The front and rear walls of a pool robot's filter basket are removable filters that must stop sand of 0.15 mm and can be drawn out by hand to be rinsed; at two per basket, 120,000 are needed a year. Taking heights from the sill on which it stands, each slides down into slots 7.3 mm wide at both ends, between basket walls that are 212.4 mm apart at the sill and 215.7 mm at height 158. Outside it the basket has a window with two upright bars, 8 mm wide and 40 mm from the middle, and over the window its wall goes on to height 173; above the filter, a lip of the lid comes down to height 170.4. When the filter is full, 9 kPa of suction presses it outward, in chlorinated water.

A full filter bears 9 kPa × 0.033 m² = 300 N, far too much for loose mesh. So the mesh, 100 micrometre polyester, is laid in the mould and a PP frame is moulded on to it.

The frame is 158 mm high and 7 mm deep, which is nearly all that the slots allow. It widens from 210 to 214 mm with the basket's walls and has 1 mm of play at each end. A cross and four diagonals, 3.2 mm wide, divide the mesh into eight triangles, and the basket's two bars back the ribs. Where the ribs meet, small cored holes keep the plastic from growing thick.

A flange 8 mm wide and 2.4 mm thick runs round the rim and grips the mesh's edge. At the top, a tab 36 mm wide and 12 mm high gives the fingers a hold. It ends at height 170, just under the lid's lip. A smooth tab gives none, because it lies flat against the basket's wall, which reaches 3 mm higher. So a ledge runs along its upper edge, 2 mm thick and standing 4 mm inward, which leaves 10 mm of height below it for the fingertips. The ledge stays within the frame's 7 mm of depth.

The model, in CadQuery:

```python
"""Long panel, drawn lying on its inner face: y is the height above the sill, and z runs outward."""

import math
import cadquery as cq

DRAFT = 0.6  # degrees, on hidden walls, ribs and bosses
BASKET_HALF = 110
BASKET_WALL = 2
PANEL_LOW, PANEL_HIGH, PANEL_THICK, PANEL_BORDER, MESH = 30, 158, 7, 8, 0.3
PANEL_RIB = 3.2
PANEL_FLANGE = 2.4
LINER_Z = 203


def tan(degrees):
    return math.tan(math.radians(degrees))


def outline(corners, z, inset=0.0):
    """A closed convex wire at height z through corners (x, y) or (x, y, radius), moved inward by inset."""
    spots = [cq.Vector(*c[:2]) for c in corners]
    turn = math.copysign(1, sum(a.cross(b).z for a, b in zip(spots, spots[1:] + spots[:1])))
    bends = []
    for k, corner in enumerate(corners):
        come = (spots[k] - spots[k - 1]).normalized()
        go = (spots[(k + 1) % len(spots)] - spots[k]).normalized()
        tip = spots[k] + cq.Vector(0, 0, turn).cross(come + go) * (inset / (1 + come.dot(go)))
        if len(corner) > 2:
            radius = max(corner[2] - inset, 0.3)
            half = math.acos(max(-1, min(1, come.dot(go)))) / 2
            reach = radius * math.tan(half)
            crown = tip + (go - come).normalized() * (radius * (1 / math.cos(half) - 1))
            bends.append([tip - come * reach, crown, tip + go * reach])
        else:
            bends.append([tip])
    edges = []
    for bend, following in zip(bends, bends[1:] + bends[:1]):
        if len(bend) > 1:
            edges.append(cq.Edge.makeThreePointArc(*bend))
        edges.append(cq.Edge.makeLine(bend[-1], following[0]))
    return cq.Wire.assembleEdges(edges).moved(cq.Location((0, 0, z)))


def prism(corners, z, height, draft=DRAFT, inset=0.0):
    """The outline drawn from z over height; a positive draft narrows it on the way."""
    base = outline(corners, z, inset)
    if not draft:
        return cq.Workplane(obj=cq.Solid.extrudeLinear(base, [], cq.Vector(0, 0, height)))
    end = outline(corners, z + height, inset + abs(height) * tan(draft))
    return cq.Workplane(obj=cq.Solid.makeLoft([base, end], True))


def basket_inset(z):
    """How far the basket's walls have leant in at the height z above the pool's floor; the sill is at PANEL_LOW."""
    return (LINER_Z - z) * tan(DRAFT)


def panel_outline():
    """The long panels, front and rear, stand in the gaps between the basket's wall and the short panels at its sides."""
    half = BASKET_HALF - 1 - BASKET_WALL
    low = half - basket_inset(PANEL_LOW)
    high = half - basket_inset(PANEL_LOW + PANEL_HIGH)
    return [(low, 0, 1), (high, PANEL_HIGH, 1), (-high, PANEL_HIGH, 1), (-low, 0, 1)]


corners, middle = panel_outline(), PANEL_HIGH / 2
x, y = corners[0][0] - PANEL_RIB / 2, middle - PANEL_RIB / 2
fields = [[(0, 0), (x, 0), (x, y)], [(0, 0), (x, y), (0, y)]]
quarters = [(sx, sy) for sx in (-1, 1) for sy in (-1, 1)]

frame = prism(corners, 0, PANEL_THICK)
for field in fields:
    for sx, sy in quarters:
        window = [(sx * a, middle + sy * b, PANEL_RIB / 2 + 0.8) for a, b in field]
        frame = frame.cut(prism(window, -1, PANEL_THICK + 2, -1, PANEL_RIB / 2))

flange = prism(corners, 0, PANEL_FLANGE, 0, 1).cut(prism(corners, 0, PANEL_FLANGE, -2, PANEL_BORDER))
frame = frame.union(flange)

# for the fingertips, under the tab's ledge
room = prism(
    [(-20, PANEL_HIGH - 2), (20, PANEL_HIGH - 2), (20, PANEL_HIGH + 10), (-20, PANEL_HIGH + 10)],
    PANEL_THICK - PANEL_FLANGE,
    -5,
    -DRAFT,
)
# tab to draw it out by; its ledge stands 4 inward
tab = prism(
    [(-18, PANEL_HIGH - 1), (18, PANEL_HIGH - 1), (18, PANEL_HIGH + 12, 5), (-18, PANEL_HIGH + 12, 5)],
    PANEL_THICK,
    -PANEL_FLANGE - 4,
)
frame = frame.union(tab.cut(room))

# cored where the braces meet
nodes = [(0, middle), *((sx * (x - 1.6), middle + sy * (y - 1.4)) for sx, sy in quarters)]
depth = PANEL_THICK - PANEL_FLANGE
for at in nodes:
    core = cq.Solid.makeCone(
        2.8 / 2, 2.8 / 2 - depth * tan(1), depth, cq.Vector(*at, PANEL_THICK), cq.Vector(0, 0, -1)
    )
    frame = frame.cut(cq.Workplane(obj=core))

mesh = prism(corners, 0, MESH, 0, 3)
result = frame.cut(mesh)
```
